A garment rack's shelf sits on its posts through this part, one at each corner, which slides down over a plastic sleeve and must wedge there without screws, yet come free with a tap from below. The sleeve is a cone, 31 mm across at its lower end and 44 mm tall, narrowing upward at 1.5 degrees a side, with its top 3 mm chamfered; its lowest 6 mm stay in view. Measured from this part's lower edge, steel wires 5 to 5.5 mm thick are joined to its outside at heights from 10.5 to 35 mm and bring 205 N down; 420,000 a year, two in every fourteen for a hook rail, for dry rooms, with a bright finish.

The sleeve sets the inside: a cone of the same 1.5 degrees, 30.6 mm across at the bottom and 28.5 mm at the top. It is 0.03 mm tighter per side than the sleeve where it comes to rest, so the last tap squeezes the plastic. Friction above tan 1.5° = 0.026 keeps it there.

The height of 40 mm covers all the weld positions and leaves 35 mm of cone in contact, which steadies the post against tilting.

For the wall I choose 1.5 mm of DC01. Even with no friction, the wedge force is 205 / 0.026 = 7,900 N. Over the contact area that is 2.4 MPa, and 2.4 x 14.8 / 1.5 = 24 MPa round the hoop.

At 420,000 a year it pays to stamp a round blank, draw it to a cup and trim off the bottom and rim. The even wall and a bore that opens toward the mouth suit that. It is chromed after welding.

The part in OpenSCAD (millimetres):

```openscad
// Collar.

$fn = 96;

taper = 1.5;  // degrees a side, sleeve and collar alike
sleeve_d = 31;
sleeve_shows = 6;
squeeze = 0.03;  // of the sleeve's wall on post and collar, once it is wedged
collar_l = 40;
collar_wall = 1.5;

function sleeve_r(z) = sleeve_d / 2 - z * tan(taper);

function collar_r(z) = sleeve_r(z + sleeve_shows) - squeeze + collar_wall;

module collar() {
    rotate_extrude()
        polygon([
            [collar_r(0) - collar_wall, 0],
            [collar_r(0), 0],
            [collar_r(collar_l), collar_l],
            [collar_r(collar_l) - collar_wall, collar_l],
        ]);
}

collar();
```
